- Closes the open end of a hydraulic gear pump's housing.
- Datum: centre of the joint face. The pocket to be closed is two 37 mm bores at x = ±15.9, joined by a slot 16 mm wide that reaches y = ±19.
- Oil in the pocket: 40 bar, 120 bar at proof, up to 80 °C.
- The housing's joint face is 110 × 84 mm, with bevelled corners.
- Held by four M10 × 35 bolts at (±32, ±32) with 2.5 mm spring washers. They need at least 15 mm of thread in the housing, whose holes are tapped 21 mm deep.
- Two 6 mm dowels stand 6 mm out of the housing at x = ±48.
- Sealed by an O-ring, 65 mm bore, 2 mm cord.
- A floating bearing block's rubber seal presses on the joint face.
- 5,000 a year.

Proof pressure and bolt length bracket the thickness. At 15.5 mm the bolts enter 35 − 2.5 − 15.5 = 17 mm, short of the end of the thread. Taken as a strip between bolt rows 64 mm apart, the plate sees 0.75 × 12 × 64² / 15.5² = 153 MPa at 120 bar, under 60% of the strength of GJL-300 this thick.

The O-ring's groove follows the pocket as a slot, 47 mm across on its centre line. That line is 211 mm long, within 1 mm of the ring's own length, and leaves at least 3 mm of flat face inside the groove. A depth of 1.5 mm squeezes the cord 25%.

The cover carries no bearing, so the dowels only need to keep the groove round the pocket; their 6.1 mm holes slide on easily. It is sand cast to the housing's outline with 1° of draft, then milled on both faces, which gives the block's seal a flat to press on.

CAD program (CadQuery, mm):

```python
"""Cover. The joint face is at z = 0."""

from math import radians, tan
import cadquery as cq

CENTRES = 31.8
CASE_L, CASE_W, CASE_END, CASE_BEVEL, CASE_R, DRAFT = 110, 84, 34, 30, 12, 1
COVER_H = 15.5
RING_W = 3
RING_DEPTH = 1.5
COVER_RING_D = 47
BOLT_SQUARE = 64
BOLTS = [(x * BOLT_SQUARE / 2, y * BOLT_SQUARE / 2) for x, y in ((1, -1), (1, 1), (-1, 1), (-1, -1))]
BOLT_HOLE = 11
DOWEL_X = 48
DOWEL_DRILL, DOWEL_SLIP, DOWEL_DEPTH = 5.8, 6.1, 6.2
DOWELS = [(DOWEL_X, 0), (-DOWEL_X, 0)]


def reamed(d, depth, point=140):
    """A dowel hole; its drill goes on a little further."""
    drill_r, drill_depth = DOWEL_DRILL / 2, depth + 1
    return (
        cq.Workplane("XZ")
        .polyline([
            (0, 0),
            (d / 2, 0),
            (d / 2, -depth),
            (drill_r, -depth),
            (drill_r, -drill_depth),
            (0, -drill_depth - drill_r / tan(radians(point / 2))),
        ])
        .close()
        .revolve(360, (0, 0, 0), (0, 1, 0))
    )


def case_blank(height):
    """The casing down from the joint: a rectangle with bevelled, rounded corners, drafted from z = 0."""
    side = CASE_L / 2 - (CASE_W - CASE_END) / 2 * tan(radians(CASE_BEVEL))
    half = [(side, -CASE_W / 2), (CASE_L / 2, -CASE_END / 2), (CASE_L / 2, CASE_END / 2), (side, CASE_W / 2)]
    points = half + [(-x, -y) for x, y in half]
    outline = cq.Sketch().polygon(points + points[:1]).vertices().fillet(CASE_R)
    return cq.Workplane("XY").placeSketch(outline).extrude(-height, taper=DRAFT)


def ring_groove():
    """The cover's O-ring groove, RING_W wide about its centre line."""
    length = CENTRES + COVER_RING_D
    return (
        cq.Workplane("XY")
        .slot2D(length + RING_W, COVER_RING_D + RING_W)
        .slot2D(length - RING_W, COVER_RING_D - RING_W)
        .extrude(-RING_DEPTH)
    )


bolt_holes = cq.Workplane("XY").pushPoints(BOLTS).circle(BOLT_HOLE / 2).extrude(-COVER_H)

cover = case_blank(COVER_H).cut(ring_groove()).cut(bolt_holes)
for x, y in DOWELS:
    cover = cover.cut(reamed(DOWEL_SLIP, DOWEL_DEPTH).translate((x, y, 0)))

result = cover
```
